Belt dust must not reach the wafer in our prealigner. The drive hangs under the machine's plate and needs a cover over it: 300 a year, with no money for injection moulds.

Measure from the spindle axis and the plate's face, x toward the motor. The plate offers M3 threads at (52, ±33) and (-12, ±42.8) mm. It has two openings close by: a sensor's pocket, whose nearest corner is 39.9 mm from the axis at (17.4, 35.9) mm, and a window through to the wafer's side, which begins 43 mm from the axis at (15.1, -40.3) mm. There is also a step: beyond a straight edge, which passes 40.6 mm from the axis at (-39.7, 8.4) mm, the plate's face lies 9.5 mm lower.

To be enclosed:
- round the axis, parts out to 34 mm radius up to 54 mm high, to 32 mm radius up to 64 mm, and to 30 mm radius up to 73 mm;
- a motor 42.3 mm square, centred at x = 51.7 mm, with its plate 54 mm high; it shifts 1 mm each way to tension the belt;
- the pulley on the motor's shaft, 78.5 mm high.

The motor's 3.6 mm cable leaves along x, 12 mm from the plate.

Outside, 104 mm of height is free, and a cylinder bracket begins at y = 65.8 mm. The cover carries nothing.

A cover that carries no load can be a thin shell. At 300 a year without mould money, ABS sheet is vacuum-formed over a raised tool and trimmed on a router.

The plan is a keyhole, round over the spindle and square over the motor, so it follows the drive closely. The wall is 2.4 mm. Inside, the height is 80.6 mm, 2.1 mm more than the motor's pulley needs. The round end is 35.9 mm in radius at the foot and about 35 mm at 54 mm height, which leaves 1 mm round the widest parts there.

The sides have 1° of draft, so that the shell comes off the tool. The top edge is rounded to 7.5 mm and the foot to 3 mm, because sheet drawn over a sharp edge thins there.

A flat flange, 140 x 98 mm, lies on the plate and takes the four screws. An arch 11 mm wide and 16 mm high lets the cable out.

The shell alone would let dust out in three places, which are closed at assembly. The arch would leave about 150 mm² open round the cable. An arch-shaped plug of closed-cell foam, 12 mm wide, 17 mm high and 8 mm thick, slit for the cable, fills it. The plug is pushed in from outside to 4 mm from the flange's edge, where it closes the foot's flare beside the arch as well. Inside, the foot flares to 41.2 mm in radius. That stops 1.8 mm short of the window, but lies open over the corner of the sensor's pocket by 1.3 mm. A piece of 12 mm adhesive tape, stuck on the plate before the cover goes on, closes that corner. The foot also lies open over the plate's step, by 0.6 mm at (-39.7, 8.4) mm, where dust would get out under the flange. A strip of closed-cell foam, 30 mm long, 6 mm wide and 10 mm thick, is stuck into the step along its edge, with its middle at that point, so that the flange presses on it.

The part in OpenSCAD (millimetres):

```openscad
// Cover.

$fn = 96;

CLEARANCE = 3.4;  // M3
COVER_R = 38.3;
COVER_HALF = 26.8;
COVER_END = 81.3;
COVER_H = 83;
COVER_WALL = 2.4;
COVER_DRAFT = 1;
COVER_TOP_R = 7.5;
COVER_CORNER_R = 9.2;
COVER_WAIST_R = 11;
COVER_FOOT_R = 3;  // its flare needs tape on the sensor's pocket and foam in the plate's step
FLANGE_R = 49;
FLANGE_HALF = 37.8;
FLANGE_END = 91.2;
FLANGE_WAIST_R = 12;
ARCH_W = 11;  // filled by a foam plug, slit for the cable
ARCH_H = 16;
COVER_SCREWS = [for (p = [[52, 33], [-12, 42.8]], side = [-1, 1]) [p.x, side * p.y]];
eps = 0.01;

// Points on an arc, both ends included; a zero radius gives one sharp corner.
function arc(centre, r, from, to, steps = $fn / 8) =
    r == 0 ? [centre] :
    [for (i = [0 : steps])
        let (t = from + (to - from) * i / steps)
        centre + r * [cos(t), sin(t)]];

// The cover's plan: round over the spindle, square over the motor.
function keyhole(radius, half, end, waist, corner = 0) =
    let (
        y = half + waist,
        x = sqrt(pow(radius + waist, 2) - y * y),
        phi = atan2(y, x),
        round_side = arc([0, 0], radius, phi, 360 - phi, $fn)
    )
    concat(
        arc([end - corner, corner - half], corner, -90, 0),
        arc([end - corner, half - corner], corner, 0, 90),
        arc([x, y], waist, 270, 180 + phi),
        [for (i = [1 : len(round_side) - 2]) round_side[i]],
        arc([x, -y], waist, 180 - phi, 90)
    );

// A solid through equally long rings of points, from the bottom up.
module loft(rings) {
    n = len(rings[0]);
    m = len(rings);
    polyhedron(
        points = [for (ring = rings) each ring],
        faces = concat(
            [[for (i = [0 : n - 1]) i]],
            [[for (i = [n - 1 : -1 : 0]) (m - 1) * n + i]],
            [for (k = [0 : m - 2], i = [0 : n - 1])
                let (a = k * n + i, b = k * n + (i + 1) % n)
                each [[a, a + n, b + n], [a, b + n, b]]]
        ),
        convexity = 6
    );
}

// The cover's drafted body, so far inside its outer skin,
// with a foot that flares out to the height foot_z.
module cover_form(inset, foot_z, foot_r) {
    top_r = COVER_TOP_R - inset;
    foot_c = foot_z + foot_r;
    top_c = COVER_H - inset - top_r;
    foot_in = inset + foot_c * tan(COVER_DRAFT) - foot_r / cos(COVER_DRAFT);
    top_in = inset + top_c * tan(COVER_DRAFT) + top_r / cos(COVER_DRAFT);

    // Each step of the wall's profile: [distance inwards, height]
    profile = concat(
        [[foot_in, foot_z - eps]],
        arc([foot_in, foot_c], foot_r, -90, -COVER_DRAFT),
        arc([top_in, top_c], top_r, 180 - COVER_DRAFT, 90)
    );
    loft([for (p = profile)
        [for (q = keyhole(COVER_R - p[0], COVER_HALF - p[0], COVER_END - p[0],
                          COVER_WAIST_R + p[0], COVER_CORNER_R - p[0]))
            [q.x, q.y, p[1]]]]);
}

module flange() {
    linear_extrude(COVER_WALL)
        polygon(keyhole(FLANGE_R, FLANGE_HALF, FLANGE_END, FLANGE_WAIST_R));
}

module arch() {
    hull()
        for (side = [-1, 1])
            translate([FLANGE_END - ARCH_H, 0, side * (ARCH_H - ARCH_W / 2)])
                rotate([0, 90, 0])
                    cylinder(d = ARCH_W, h = ARCH_H + eps);
}

difference() {
    union() {
        cover_form(0, COVER_WALL, COVER_FOOT_R);
        flange();
    }
    cover_form(COVER_WALL, 0, COVER_FOOT_R + COVER_WALL);
    arch();
    for (at = COVER_SCREWS)
        translate([at.x, at.y, -eps])
            cylinder(d = CLEARANCE, h = COVER_WALL + 2 * eps);
}
```
